Design the bearing at the nose of an EDM drill's electrode guide, where a live brass or copper tube, 2.8 mm across (0 to -0.02), turns at 300 rpm and slides through in deionised water. It sits in an 8 mm steel barrel's pocket, 5 ±0.002 mm across and 4.1 mm deep from the nose face, with a 0.2 mm chamfer at the mouth and a 3.5 mm passage through the floor. The tube comes down that passage, its tip anywhere within it, and must enter unaided. Play may not exceed 0.05 mm on the diameter, and no current may reach the steel. The tube presses sideways with 5 N, and a stubbed tip pushes with 20 N out of the pocket's open end. The shop grinds to ±0.002 mm but cannot lap or hone bores under 3 mm; it needs 10,000 a year.

Insulation and wear in plain water point to zirconia, pressed as powder and fired. A short ring without undercuts suits the die. Firing leaves the size about 1% uncertain, so diamond pins size the bore and the outside is ground from it.

The outside is 5.01 mm, at least 0.006 mm tight in the pocket. That fit alone resists the 20 N, since the push is away from the floor. It also closes the bore by up to 0.008 mm, so the bore is made 2.823 mm, +0.004, and ends at 2.825 mm or less: 0.045 mm of play at worst.

A 90 degree cone opens to 4.2 mm, wider than the passage, so the tip finds no ledge. It leaves 3 mm of straight bore in a 4 mm ring, which stays 0.1 mm inside the nose. The end that enters first, beside the cone, has a 0.4 mm long, 20 degree lead. R0.2 blends ease both ends of the bore.

The part in OpenSCAD (millimetres):

```openscad
// Lower insert.

$fn = 96;

ELECTRODE_D = 2.8;  // standard round EDM tube electrode, 0 to -0.02
BORE_PLAY = 0.015;  // the trade's clearance for fine-hole work
SQUEEZE = 0.008;  // the press fit closes the bore by this at most
BORE_D = ELECTRODE_D + BORE_PLAY + SQUEEZE;  // before pressing; diamond-sized and polished, not lapped
PRESS = 0.01;  // interference on the diameter
LOWER_D = 5;
LOWER_L = 4;
CONE_D = 4.2;
CONE_ANGLE = 90;
EXIT_EDGE = 0.15;  // chamfer where the electrode leaves the bore
BLEND_R = 0.2;  // at both ends of the bore
INSERT_EDGE = 0.05;
LEAD_L = 0.4;  // on the end that goes in first
LEAD_ANGLE = 20;
pocket_d = LOWER_D;
length = LOWER_L;
lead_on_top = true;
stock = 0;

r = (pocket_d + PRESS) / 2 + stock;
bore_r = BORE_D / 2 - stock;
cone_r = CONE_D / 2;
exit_l = EXIT_EDGE + stock;
cone_l = (cone_r - bore_r) / tan(CONE_ANGLE / 2);
lead = [LEAD_L * tan(LEAD_ANGLE), LEAD_L];
edge = [INSERT_EDGE, INSERT_EDGE];
foot = lead_on_top ? edge : lead;
top = lead_on_top ? lead : edge;

// blend between the bore and a flare, centred at height z
function blend(z, from, to, steps = 12) = [
    for (i = [0 : steps])
        let (a = from + (to - from) * i / steps)
        [bore_r + BLEND_R + BLEND_R * cos(a), z + BLEND_R * sin(a)]
];

module section() {
    polygon(concat(
        [
            [bore_r + exit_l, 0],
            [r - foot[0], 0],
            [r, foot[1]],
            [r, length - top[1]],
            [r - top[0], length],
            [cone_r, length]
        ],
        blend(length - cone_l - BLEND_R * tan(CONE_ANGLE / 4), 180 - CONE_ANGLE / 2, 180),
        blend(exit_l + BLEND_R * tan(45 / 2), 180, 225)
    ));
}

rotate_extrude() section();
```
